A motor has to be joined to a gearbox ring, both 36 mm in diameter, with their faces 6.5 mm apart. Distances run from the ring's face toward the motor; angles from the first tie screw.
- Ring: recess 24.6 mm in diameter and 2 mm deep, with a 0.46 mm washer in it. A 2 mm dowel projects 3 mm at −20° on a 29.5 mm circle.
- Four M3 tie screws arrive from the ring on that circle, at 0, 90, 180 and 270°, and end at 6 mm. Each clamps with about 1,700 N.
- Motor: boss 13 mm in diameter and 4.5 mm high; two M3 threads 25 mm apart at −45° and 135°, 1.9 mm deep.
- Motor screws: 6 mm long, heads 5.6 × 2.4 mm, on lock washers 6.2 × 0.8 mm. Heads must not touch the ring's side.
- A 6.84 mm pinion passes through.
- 20,000 a year.

Pockets, wells and holes all open along one axis, so a zinc die-casting brings nearly the whole shape from the die. Both sides are then turned, because spigot and boss seat set the gear mesh.

The spigot is 24.57 mm in diameter and 1.3 mm high, leaving 0.7 mm for the washer. The boss seat is 13.03 mm and 5 mm deep, so the motor lands on its face and not on its boss. An 8 mm bore passes the pinion.

The motor screws' heads sink into 7 mm wells from the ring's side, over a 2.2 mm floor. Head and washer end 1.1 mm below the face, and 3 mm of screw reaches the motor, enough for its whole thread. The tie screws get 6 mm of thread in the zinc, twice their diameter.

Two pockets on the motor side lighten the casting. Their floor is 1.4 mm thick outside the spigot and 2.7 mm over it, the walls are 1.7 mm at the root, and the draft is 3°. The dowel hole is 2.2 mm, since it only clocks.

CAD program (build123d, mm):

```python
"""Motor adapter."""

from math import cos, radians, sin
from build123d import *

BODY_D = 36
GEARBOX_L = 39  # three stages
LEAD_IN = 0.3
FIT = 0.2  # play between moulded, drawn, punched or drilled faces
SLIP = 0.03  # play of spigots and bushes, on the diameter
FLOAT = 0.1  # axial play past the dowel's end
M3 = 3
M3_CLEAR = 3.3
DRILL_POINT = 0.3  # length of a drill's point, in diameters
FLANGE_L = 10.5
TIE_PCD, TIES = 29.5, 4
SPIGOT_D, SPIGOT_H = 24.6, 1.3  # centres flange and adapter in the ring
DOWEL_D = 2
DOWEL_L = 6
DOWEL_ANGLE = -20
RING_L = 22
ADAPTER_Z = FLANGE_L + RING_L
ADAPTER_L = GEARBOX_L - ADAPTER_Z
ADAPTER_WALL, ADAPTER_BORE, ADAPTER_DRAFT, ADAPTER_FILLET = 1.4, 8, 3, 0.5
ADAPTER_RIB, TIE_BOSS_D = 1.7, 6.6  # at their roots
ADAPTER_DOWEL_L = DOWEL_L / 2 + FLOAT
CORING_ARCS = 64, 126  # between two tie screws, and inside them
WELL_D, WELL_FLOOR = 7, 2.2  # sinks the heads of the motor screws
MOTOR_ANGLE = -45  # pole axis, from the first tie screw
BOSS_D = 13
BOSS_H = 4.5
BOSS_CORNER = 0.5
BOSS_SEAT_D, BOSS_SEAT_Z = BOSS_D + SLIP, ADAPTER_L - BOSS_H - 0.5  # in the adapter
MOTOR_PCD = 25


def polar(r, angle):
    return r * cos(radians(angle)), r * sin(radians(angle))


def sector(r0, r1, arc, middle=0):
    """A piece of a ring, as a sketch."""
    a, b = middle - arc / 2, middle + arc / 2
    with BuildSketch(mode=Mode.PRIVATE) as sketch:
        with BuildLine():
            ThreePointArc(polar(r0, a), polar(r0, middle), polar(r0, b))
            Line(polar(r0, b), polar(r1, b))
            ThreePointArc(polar(r1, b), polar(r1, middle), polar(r1, a))
            Line(polar(r1, a), polar(r0, a))
        make_face()
    return sketch.sketch


def corners(sketch, *points):
    """The corners of a sketch under construction that lie at these points."""
    return [sketch.vertices().sort_by_distance((*p, 0))[0] for p in points]


def drilled(d, depth):
    """A blind hole along +z with the drill's point."""
    with BuildPart(mode=Mode.PRIVATE) as hole:
        with BuildSketch(Plane.XZ):
            Polygon((0, 0), (d / 2, 0), (d / 2, depth), (0, depth + DRILL_POINT * d), align=None)
        revolve(axis=Axis.Z)
    return hole.part


DOWEL_AT = polar(TIE_PCD / 2, DOWEL_ANGLE)


def adapter_coring(past=0):
    """Two pockets that the die cores out of the adapter's motor side, between hub, rim and screws."""
    hub_r = BOSS_D / 2 + ADAPTER_RIB
    with BuildPart(mode=Mode.PRIVATE) as room:
        with BuildSketch(Plane.XY.offset(ADAPTER_WALL)) as floor:
            for angle in (MOTOR_ANGLE - 90, MOTOR_ANGLE + 90):
                add(sector(hub_r, BODY_D / 2 - ADAPTER_RIB, CORING_ARCS[0], angle))
                add(sector(hub_r, (TIE_PCD - TIE_BOSS_D) / 2, CORING_ARCS[1], angle))
            fillet(floor.vertices(), 2 * ADAPTER_FILLET)
        extrude(amount=ADAPTER_L - ADAPTER_WALL + past, taper=-ADAPTER_DRAFT)
        fillet(room.edges().group_by(Axis.Z)[0], ADAPTER_FILLET)
    return room.part


def adapter_wells():
    with BuildPart(mode=Mode.PRIVATE) as wells:
        with BuildSketch(Plane.XY.offset(ADAPTER_L - WELL_FLOOR)):
            with PolarLocations(MOTOR_PCD / 2, 2, MOTOR_ANGLE):
                Circle(WELL_D / 2)
        extrude(amount=-ADAPTER_L, taper=-ADAPTER_DRAFT)
        fillet(wells.edges().group_by(Axis.Z)[-1], 0.4)
    return wells.part


spigot_r, seat_r = (SPIGOT_D - SLIP) / 2, BOSS_SEAT_D / 2
with BuildPart() as part:
    with BuildSketch(Plane.XZ) as section:
        Polygon((ADAPTER_BORE / 2, -SPIGOT_H), (spigot_r, -SPIGOT_H), (spigot_r, 0), (BODY_D / 2, 0), (BODY_D / 2, ADAPTER_L),
                (seat_r, ADAPTER_L), (seat_r, BOSS_SEAT_Z), (ADAPTER_BORE / 2, BOSS_SEAT_Z), align=None)
        chamfer(corners(section, (spigot_r, -SPIGOT_H), (BODY_D / 2, 0), (BODY_D / 2, ADAPTER_L)), LEAD_IN)
        chamfer(corners(section, (seat_r, ADAPTER_L)), BOSS_CORNER)
    revolve(axis=Axis.Z)
    add(adapter_coring(), mode=Mode.SUBTRACT)
    add(adapter_wells(), mode=Mode.SUBTRACT)
    with PolarLocations(MOTOR_PCD / 2, 2, MOTOR_ANGLE):
        Hole(M3_CLEAR / 2)
    with PolarLocations(TIE_PCD / 2, TIES):
        Hole(M3 / 2)
    with Locations(DOWEL_AT):
        add(drilled(DOWEL_D + FIT, ADAPTER_DOWEL_L), mode=Mode.SUBTRACT)

result = part.part
```
